This part carries the knife unit of a kebab slicer and lets it slide a little, to set the slice's thickness.

Datum: centre of the blade's front face; y along the spindle, negative to the rear; z up.
- The knife unit (5 kg) stands on a flat plate 107 wide, from y −178 to −20, underside at z −44. It slides on you along y, 2 back and 3 forward.
- Two 8 mm guide bushes under that plate, at x 0, y −34 and −135, should guide it and stop it at both ends.
- A fixed beam, 40 wide and 30 high, crosses below at y −80. It holds you, and its height can be set to suit.
- The setting screw pulls on an end wall at y −186.
- Two motor cables rise at x 35, y −125.
- An 8 mm grip pin enters the right side at y −150, z −72.
- You pass through an opening 118 wide whose floor is just under z −88.

Worst push on the blade: 400 N along y. Fat, and washing.

The knife unit needs a flat bed that stays flat ahead of and behind a single beam. I fold an inverted channel from 3 mm 304: 116 wide, 164 long, with walls 43 high. The walls stiffen the bed and hide the cables, and the channel still fits the 118 mm opening.

The beam lies against the underside of the bed. Each wall has a gap of 40.4 mm for it. The bends have a 4.5 mm inside radius, which would hold the beam off, so over the same length they are cut away, 7.5 mm in from each side.

Two slots 8.2 mm wide guide the bushes. Each is 13 mm long, so an 8 mm bush has exactly 5 mm of travel: 2 back and 3 forward. The slots' ends are the stops, with no extra pieces.

The cables rise through a slot of 14 x 32 mm, long enough for them to move with the knife. An 8.2 mm hole in the right wall takes the grip pin.

The part in build123d (millimetres):

```python
"""Carrier."""

from build123d import *

X, Y, Z = Vector(1, 0, 0), Vector(0, 1, 0), Vector(0, 0, 1)


def grid(xs, ys, zs):
    return [Vector(x, y, z) for x in xs for y in ys for z in zs]


def both(v, middle=0):
    return (middle - v, middle + v)


SLICE_LESS, SLICE_MORE = 2, 3
BACK_Y = -13
HOUSING_L = 79
MOTOR_Y = BACK_Y - HOUSING_L
SOCKET_X, SOCKET_BACK = 35, 33  # a motor's plug
SLIDE_Z = -44
CARRIER_HALF = 58
CARRIER_Y = (-186, -22)
CARRIER_T = 3
CARRIER_Z = -87
GUIDES = grid([0], (-34, -135), [SLIDE_Z - CARRIER_T])
BEAM_Y = -80
BEAM_W = 40
KNIFE_WIRE = Vector(SOCKET_X, MOTOR_Y - SOCKET_BACK, SLIDE_Z)
GRIP_PIN = Vector(CARRIER_HALF, -150, -72)
GRIP_D = 8


def plane_of(axis, start, end):
    """The plane to sketch on for a feature from start to end along an axis: (y, z), (x, z) or (x, y)."""
    return {"x": Plane(X * start, Y, X), "y": Plane(Y * end, X, -Y), "z": Plane(Z * start, X, Z)}[axis]


def outline(points):
    """A closed sketch; a third number rounds that corner."""
    with BuildSketch() as s:
        Polygon(*[tuple(p)[:2] for p in points], align=None)
        for u, v, r in (p for p in points if isinstance(p, tuple) and len(p) == 3):
            fillet(s.vertices().sort_by_distance((u, v, 0))[0], r)
    return s.sketch


def prism(axis, start, end, points, mode=Mode.ADD):
    plane = plane_of(axis, start, end)
    extrude(plane * outline(points), end - start, plane.z_dir, mode=mode)


def block(x0, x1, y0, y1, z0, z1, mode=Mode.ADD):
    add(Solid.make_box(x1 - x0, y1 - y0, z1 - z0, Plane((x0, y0, z0))), mode=mode)


def slot(axis, start, end, a, b, width):
    """A round-ended slot from a to b."""
    a, b, plane = Vector(a), Vector(b), plane_of(axis, start, end)
    with BuildSketch() as s:
        SlotCenterPoint((a + b) / 2, b, width)
    extrude(plane * s.sketch, end - start, plane.z_dir, mode=Mode.SUBTRACT)


def boss(d, points, way, length, mode=Mode.ADD):
    add([Solid.make_cylinder(d / 2, length, Plane(p, z_dir=way)) for p in points], mode=mode)


def drill(d, points, way, depth, blind=False):
    boss(d, points, way, depth, Mode.SUBTRACT)
    if blind:
        add([Solid.make_cone(d / 2, 0, 0.3 * d, Plane(Vector(p) + way * depth, z_dir=way)) for p in points], mode=Mode.SUBTRACT)


def bend_radius(t):
    return t if t < 3 else 1.5 * t


def fold(axis, start, end, points, t):
    """Folded sheet from start to end along an axis; its metal lies left of the path through points."""
    r, path = bend_radius(t), [Vector(p) for p in points]
    ways = [(b - a).normalized() for a, b in zip(path, path[1:])]
    near, far = [path[0]], [path[0] + Z.cross(ways[0]) * t]
    for p, u, v in zip(path[1:], ways, ways[1:]):
        q, inside = p + Z.cross(u + v) * t / (1 + u.dot(v)), u.cross(v).Z > 0
        near.append((p.X, p.Y, r + t if inside else r))
        far.append((q.X, q.Y, r if inside else r + t))
    prism(axis, start, end, [*near, path[-1], path[-1] + Z.cross(ways[-1]) * t, *far[::-1]])


with BuildPart() as p:
    fold("y", *CARRIER_Y, [(CARRIER_HALF, CARRIER_Z), (CARRIER_HALF, SLIDE_Z), (-CARRIER_HALF, SLIDE_Z), (-CARRIER_HALF, CARRIER_Z)], CARRIER_T)
    block(*both(CARRIER_HALF), *both(BEAM_W / 2 + 0.2, BEAM_Y), CARRIER_Z, SLIDE_Z - CARRIER_T, Mode.SUBTRACT)
    for x in (-CARRIER_HALF, CARRIER_HALF - 7.5):
        block(x, x + 7.5, *both(BEAM_W / 2 + 0.2, BEAM_Y), CARRIER_Z, SLIDE_Z, Mode.SUBTRACT)
    for g in GUIDES:
        slot("z", g.Z, SLIDE_Z, (0, g.Y - SLICE_LESS + 0.1), (0, g.Y + SLICE_MORE - 0.1), 8.2)
    slot("z", GUIDES[0].Z, SLIDE_Z, *((KNIFE_WIRE.X, y) for y in both(9, KNIFE_WIRE.Y)), 14)
    drill(GRIP_D + 0.2, [GRIP_PIN], -X, CARRIER_T)

result = p.part
```
